When a spraying drone lands hard, its full polyethylene tank may jump out of the two cradles it lies in, and one of these pieces over each cradle has to stop it. It hangs from a frame plate 1.9 mm thick, whose underside is the datum. The plate has 4.5 mm holes 50 mm to each side of the middle, the tank's top lies 43 mm below and is flat for 56 mm each way, and foam elsewhere takes up the tank's normal play. Count on 160 N upward on each piece, wet surroundings and 400 pieces a year.

The stop touches the tank only in a hard landing, so it stands 1.5 mm clear and is 41.5 mm high. HDPE is as soft as the tank and won't cut into it. Routed from 12 mm sheet, the piece needs no mould.

It is 124 mm wide, with two 24 mm feet centred on the plate's holes. Pilot holes, 3.4 mm wide and 17 mm deep, take thread-forming screws from above. Between the feet an arch 76 mm wide and 26 mm high saves about 22 g and leaves a bridge 15.5 mm deep. If all 160 N met its middle, the moment over the 100 mm between screws would be 4 N m, and 4,000 / 480 mm³ = 8 MPa, about a third of what HDPE bears. The lower corners are rounded 8 mm.

The model, in OpenSCAD:

```openscad
// Tank keeper.

$fn = 96;
eps = 0.01;

SIDES = [-1, 1];
PILOT = 3.4;  // for 4.2 mm thread-forming screws
TOP_RAIL_Z = 539;
RAIL_CLAMP_TOP = 24;
FLOOR_Z = TOP_RAIL_Z + RAIL_CLAMP_TOP;
TANK_H = 160;
TANK_Z = 440;
CRADLE_T = 12;
CRADLE_PILOT = 17;

// over each cradle, they keep the tank in it
KEEPER_W = 124;
KEEPER_SCREW = 50;
KEEPER_GAP = 1.5;
KEEPER_ARCH = [76, 26];
KEEPER_H = FLOOR_Z - TANK_Z - TANK_H / 2 - KEEPER_GAP;
KEEPER_R = 8;
ARCH_R = 14;

// What a 118 degree drill takes out, downward from z = 0.
module drilled(d, depth) {
    rotate_extrude()
        polygon([[0, eps], [0, -depth - 0.3 * d], [d / 2, -depth], [d / 2, eps]]);
}

// Seen square to the sheet; the frame plate's underside lies on y = 0.
module keeper_outline() {
    difference() {
        hull() {
            for (i = SIDES)
                translate([i * (KEEPER_W / 2 - KEEPER_R), KEEPER_R - KEEPER_H])
                    circle(r = KEEPER_R);
            translate([-KEEPER_W / 2, -KEEPER_H / 2])
                square([KEEPER_W, KEEPER_H / 2]);
        }
        offset(r = ARCH_R)
            square([KEEPER_ARCH[0] - 2 * ARCH_R, 2 * KEEPER_ARCH[1] - 2 * ARCH_R], center = true);
    }
}

module keeper() {
    difference() {
        linear_extrude(height = CRADLE_T)
            keeper_outline();
        for (i = SIDES)
            translate([i * KEEPER_SCREW, 0, CRADLE_T / 2])
                rotate([-90, 0, 0])
                    drilled(PILOT, CRADLE_PILOT);
    }
}

keeper();
```
